Design the turning sieve of a bench filter. It stops 8 mm spheres and passes 2.5 mm ones in slow water with glycerol. We need 20 a year.

Heights are from the channel floor, radii from the turning axis. The fixed post has 12.3 mm journals up to 29.5 and from 53.5 to 59.5, where it ends in a flat top that can carry you. Its base disc is 39 across with a rim 2 high. A removable cap has its underside at 66.2, a 10.3 mm neck down to 64.2, and below that an 8.5 mm stem to the post's top. The walls are 41.5 and 45 from the axis.

Two rod magnets, 2 × 10 mm, must stand upright at radius 28.5 on opposite sides, lower ends at 5.8. They turn the sieve with only a few N mm. A finger may press down with 40 N at radius 23.5. The outside of the hub should show layer ridges.

Two wings on a sleeve span 80 mm, which leaves 1.5 and 5 mm at the walls, too little for an 8 mm sphere. The 36 pores are 6.5 mm square.

A ledge of 9.5 mm bore, 6 mm under the top, hangs the rotor on the post. Its 60 mm height then starts 5.5 mm over the floor, so fine spheres pass beneath, over the disc's rim too. The bore is 13 mm, 0.35 mm a side on the journals; its 11 mm mouth clears the neck by the same.

Resin printing forms pores and 0.1 mm ridges without tooling. Printed on its head, the ledge faces up and needs no support.

The magnets go into 2.2 mm pockets, drilled from below in the 3.5 mm bars between the middle and outer pores. They are 0.3 mm deeper than the magnets, for a seal of epoxy. If the top and bottom bars alone carry the 40 N, each is a cantilever 4.25 mm high and 4 mm thick, with 20 N at 13.25 mm from its root, and sees about 22 MPa. Printing resin breaks at about 50 MPa, so they hold.

The part in CadQuery (millimetres):

```python
"""Rotor, upright as in use. Z is the turning axis, and z = 0 is the rotor's underside, 5.5 mm over the channel floor."""

import cadquery as cq

LEAD_IN = 0.4  # chamfer round the mouths of the magnet pockets
BOND_GAP = 0.1  # a side, round what is bonded into a drilled or milled seat
SPAN = 80
WING_H = 60
WING_T = 4
WING_EDGE_R, WING_ROOT_R = 0.8, 1.2
PORE = 6.5
PORE_CORNER_R = 0.6
PORE_EDGE_R = 0.5
PORE_COLUMNS, COLUMN_PITCH = 3, 10
PORE_ROWS, ROW_PITCH = 6, 9
GRID_X = 23.5  # axis to the middle column
SLEEVE_D = 16
SLEEVE_EDGE_R = 0.6
RIDGES, RIDGE_H = 20, 0.1
BAR_LINE_L, BAR_LINE_R, BAR_LINE_DEPTH, BAR_LINE_DROP = 28, 1.5, 0.08, 1.8  # layer line along each top bar
MOUTH_D, MOUTH_L = 11, 2.5  # the bore's upper end
LEDGE_D, LEDGE_DEPTH = 9.5, 6  # the rotor hangs on the post's top by this ledge in its bore
BORE_D = 13  # under the ledge
BORE_LEAD_IN = 0.6
WING_MAGNET_D, WING_MAGNET_L = 2, 10
WING_MAGNET_SUNK = 0.3  # sealed over with epoxy
POCKET_D, POCKET_DEPTH = WING_MAGNET_D + 2 * BOND_GAP, WING_MAGNET_L + WING_MAGNET_SUNK
MAGNET_X = GRID_X + COLUMN_PITCH / 2  # in the upright bar between the middle and outer columns


def seat(diameter, depth):
    """The form of a flat-bottomed hole with its lead-in, sunk upward from z = 0."""
    return (
        cq.Workplane("XZ")
        .polyline([(0, 0), (diameter / 2 + LEAD_IN, 0), (diameter / 2, LEAD_IN), (diameter / 2, depth), (0, depth)])
        .close()
        .revolve(360, (0, 0, 0), (0, 1, 0))
    )


def capsule(radius, length):
    """A round-ended rod along x, the form of a layer line."""
    end, diagonal = length / 2, radius * 0.5**0.5
    return (
        cq.Workplane("XY")
        .moveTo(-end - radius, 0)
        .threePointArc((-end - diagonal, diagonal), (-end, radius))
        .lineTo(end, radius)
        .threePointArc((end + diagonal, diagonal), (end + radius, 0))
        .close()
        .revolve(360, (0, 0, 0), (1, 0, 0))
    )


radius = SLEEVE_D / 2
ridge_pitch = (WING_H - 2 * SLEEVE_EDGE_R) / RIDGES
ledge_z, mouth_z = WING_H - LEDGE_DEPTH, WING_H - MOUTH_L
bar_line, line_y = capsule(BAR_LINE_R, BAR_LINE_L), WING_T / 2 + BAR_LINE_R - BAR_LINE_DEPTH
line_x = (radius + SPAN / 2) / 2

# Wings, blended into the sleeve
rotor = (
    cq.Workplane("XY")
    .rect(SPAN, WING_T)
    .extrude(WING_H)
    .edges("|Z")
    .fillet(WING_EDGE_R)
    .union(cq.Workplane("XY").circle(radius - 2 * RIDGE_H).extrude(WING_H))
    .edges("|Z")
    .edges(cq.selectors.BoxSelector((-radius, -WING_T, 0), (radius, WING_T, WING_H)))
    .fillet(WING_ROOT_R)
    .faces("<Z or >Z")
    .edges()
    .fillet(SLEEVE_EDGE_R)
)

# Pores
pore = cq.Sketch().rect(PORE, PORE).vertices().fillet(PORE_CORNER_R)
for x in (-GRID_X, GRID_X):
    rotor = rotor.cut(
        cq.Workplane("XZ", origin=(x, 0, WING_H / 2))
        .rarray(COLUMN_PITCH, ROW_PITCH, PORE_COLUMNS, PORE_ROWS)
        .placeSketch(pore)
        .extrude(WING_T, both=True)
    )
flanks = rotor.faces("|Y").vals()
mouths = [edge for flank in flanks for mouth in flank.innerWires() for edge in mouth.Edges()]
rotor = rotor.newObject(mouths).fillet(PORE_EDGE_R)

# Layer lines along the top bars
for x in (-line_x, line_x):
    for y in (-line_y, line_y):
        rotor = rotor.cut(bar_line.translate((x, y, WING_H - BAR_LINE_DROP)))

# Sleeve with its layer ridges
profile = (
    cq.Workplane("XZ")
    .lineTo(0, WING_H)
    .lineTo(radius - SLEEVE_EDGE_R, WING_H)
    .radiusArc((radius, WING_H - SLEEVE_EDGE_R), SLEEVE_EDGE_R)
)
for k in reversed(range(RIDGES)):
    profile = profile.sagittaArc((radius, SLEEVE_EDGE_R + k * ridge_pitch), RIDGE_H)
sleeve = (
    profile.radiusArc((radius - SLEEVE_EDGE_R, 0), SLEEVE_EDGE_R)
    .close()
    .revolve(360, (0, 0, 0), (0, 1, 0))
)
rotor = rotor.union(sleeve)

# Bearing bore, ledge and mouth
bore = (
    cq.Workplane("XZ")
    .polyline([
        (0, 0), (BORE_D / 2 + BORE_LEAD_IN, 0), (BORE_D / 2, BORE_LEAD_IN), (BORE_D / 2, ledge_z),
        (LEDGE_D / 2, ledge_z), (LEDGE_D / 2, mouth_z - (MOUTH_D - LEDGE_D) / 2), (MOUTH_D / 2, mouth_z),
        (MOUTH_D / 2, WING_H), (0, WING_H),
    ])
    .close()
    .revolve(360, (0, 0, 0), (0, 1, 0))
)
rotor = rotor.cut(bore)

# Magnet pockets
pocket = seat(POCKET_D, POCKET_DEPTH)
for x in (-MAGNET_X, MAGNET_X):
    rotor = rotor.cut(pocket.translate((x, 0, 0)))

result = rotor
```
